- Holds a motor's cooling fan and leads its air into the rear bracket.
- Datum: the bracket's rear face on the shaft axis, counting rearward.
- Bracket: octagon 310 across flats, corners cut by 46, open inside for air; four M6 threads on radius 174, on the diagonals.
- Fan: 1.9 kg, impeller 244 across, reaching 70 ahead of its mounting face. Four M4 on radius 29, on the diagonals; an 8 mm cable in a 12 mm bush at radius 24, above the axis.
- A sensor cover, radius 76, stands 12.3 into the housing.
- Wire guard behind: four M4 on radius 117, on the diagonals.
- A terminal box hangs above, 140 over the axis from 12 rearward; a cable gland under it comes to 135 from the axis. The housing must come out beneath them.
- Depth at most 160.
- Die casters: A380, walls up to 7 mm. 2,000 a year.

Flange, duct, struts and fan mount come out of one die in A380, and 2,000 a year carries it. The walls are 3 mm.

The barrel is 262 across at the flange, which passes 9 mm under the terminal box and 4 or more from the gland. Both its faces taper toward the rear for the die, and the impeller still runs with about 4.5 to 5 mm round its tips. A depth of 137 leaves more than 50 between the fan and the sensor cover, so the air can turn outward.

The flange is a 4 mm octagon that closes the bracket's corners, so no air leaks back there.

At the rear, four struts carry a hub of radius 48. They are only 10 wide, to keep the inlet open, and each has a rib 5 deep on its inner face for stiffness. They lie on the diagonals, in line with the guard's screws, whose bosses grow from the strut ends. Only those four M4 threads are cut afterwards.

The model, in build123d:

```python
"""Fan housing."""

import math
from functools import cache
from build123d import *

HALF_WIDTH, CORNER_CUT, CORNER_R = 155, 46, 6
PITCH = {3: 0.5, 4: 0.7, 5: 0.8, 6: 1, 8: 1.25, 10: 1.5, 12: 1.75}
CLEARANCE = {3: 3.4, 4: 4.5, 5: 5.5, 6: 6.6, 8: 9, 10: 11}
CORNERS = (45, 135, 225, 315)
FAN_SCREW_R = 174
FAN_LENGTH, FAN_R, FAN_WALL, FAN_FLANGE = 137, 131, 3, 4
FAN_LIP_R, FAN_HUB_R, STRUT_WIDTH, STRUT_DEPTH = 119, 48, 10, 5
FAN_MOTOR_SCREW_R = 29
GUARD_SCREW_R = 117
GUARD_THREAD = 9
FAN_CABLE_R = 24
FAN_CABLE_HOLE = 12


def polar(radius, angle):
    return radius * math.cos(math.radians(angle)), radius * math.sin(math.radians(angle))


FAN_SCREWS = [polar(FAN_SCREW_R, a) for a in CORNERS]
FAN_MOTOR_SCREWS = [polar(FAN_MOTOR_SCREW_R, a) for a in CORNERS]
GUARD_SCREWS = [polar(GUARD_SCREW_R, a) for a in CORNERS]
DOWN = (Align.CENTER, Align.CENTER, Align.MAX)


def forward(z):
    """The sketch plane at that station which faces the shaft end."""
    return Plane((0, 0, z), x_dir=(-1, 0, 0), z_dir=(0, 0, -1))


def rearward(z):
    return Plane.XY.offset(z)


def outline(points):
    """A polygon through (x, y) or (x, y, corner radius)."""
    with BuildSketch() as sketch:
        Polygon(*[p[:2] for p in points], align=None)
        for x, y, radius in (p for p in points if len(p) == 3):
            fillet(sketch.vertices().sort_by_distance((x, y, 0))[0], radius)
    return sketch.sketch


def section(points):
    """Half a section through (radius, station), to revolve about Z."""
    return Plane.XZ * outline(points)


def octagon(inset=0.0):
    """The body's outline, drawn in by inset."""
    with BuildSketch() as sketch:
        Rectangle(2 * (HALF_WIDTH - inset), 2 * (HALF_WIDTH - inset))
        chamfer(sketch.vertices(), CORNER_CUT - inset * (2 - math.sqrt(2)))
        fillet(sketch.vertices(), max(CORNER_R - inset, 3))
    return sketch.sketch


def drilled_hole(d, depth):
    """A blind hole down from z = 0 with the drill's point."""
    with BuildPart() as hole:
        revolve(section([(0, 0), (d / 2, 0), (d / 2, -depth), (0, -depth - 0.18 * d)]), Axis.Z)
    return hole.part


def tapped_hole(d, depth):
    """A blind thread down from z = 0; the tap drill goes two pitches deeper."""
    with BuildPart() as hole:
        add(drilled_hole(d - PITCH[d], depth + 2 * PITCH[d]))
        Cylinder(d / 2, depth, align=DOWN)
    return hole.part


def fan_room():
    """The inside of the fan housing, round its struts and bosses."""
    roof = FAN_LENGTH - FAN_WALL
    with BuildPart() as part:
        revolve(section([(0, 0), (FAN_R + 1, 0), (FAN_R - FAN_WALL, FAN_FLANGE, 4), (FAN_R - FAN_WALL - 2, roof, 3), (0, roof)]), Axis.Z)
        with BuildSketch(forward(roof)):
            with PolarLocations((FAN_HUB_R + FAN_R) / 2 - 2, 4, 45):
                Rectangle(FAN_R - FAN_HUB_R, 4)
        extrude(amount=STRUT_DEPTH, taper=3, mode=Mode.SUBTRACT)
        with BuildSketch(forward(roof)):
            with Locations(*GUARD_SCREWS):
                Circle(4.6)
        extrude(amount=GUARD_THREAD + 1, taper=3, mode=Mode.SUBTRACT)
    return part.part


@cache
def fan_casting():
    with BuildPart() as part:
        extrude(octagon(), FAN_FLANGE, taper=2)
        revolve(section([(0, 1), (FAN_R + 8, 1), (FAN_R + 8, FAN_FLANGE), (FAN_R, FAN_FLANGE, 4), (FAN_R - 2, FAN_LENGTH, 5), (0, FAN_LENGTH)]), Axis.Z)
        add(fan_room(), mode=Mode.SUBTRACT)
        # Air inlets between four struts, and the hub for the fan's motor
        with BuildSketch(forward(FAN_LENGTH)) as inlets:
            Circle(FAN_LIP_R)
            Circle(FAN_HUB_R, mode=Mode.SUBTRACT)
            with PolarLocations(FAN_LIP_R, 4, 45):
                Rectangle(2 * FAN_LIP_R, STRUT_WIDTH, mode=Mode.SUBTRACT)
            fillet(inlets.vertices(), 5)
            with Locations(*FAN_MOTOR_SCREWS):
                Circle(CLEARANCE[4] / 2 + 0.15)
            with Locations((0, FAN_CABLE_R)):
                Circle(FAN_CABLE_HOLE / 2)
        extrude(amount=FAN_WALL, taper=3, mode=Mode.SUBTRACT)
        with BuildSketch(forward(FAN_FLANGE)):
            with Locations(*FAN_SCREWS):
                Circle(CLEARANCE[6] / 2 + 0.2)
        extrude(amount=FAN_FLANGE, taper=3, mode=Mode.SUBTRACT)
    return part.part


with BuildPart() as part:
    add(fan_casting())
    with Locations(rearward(FAN_LENGTH)), Locations(*GUARD_SCREWS):
        add(tapped_hole(4, GUARD_THREAD), mode=Mode.SUBTRACT)

result = part.part
```
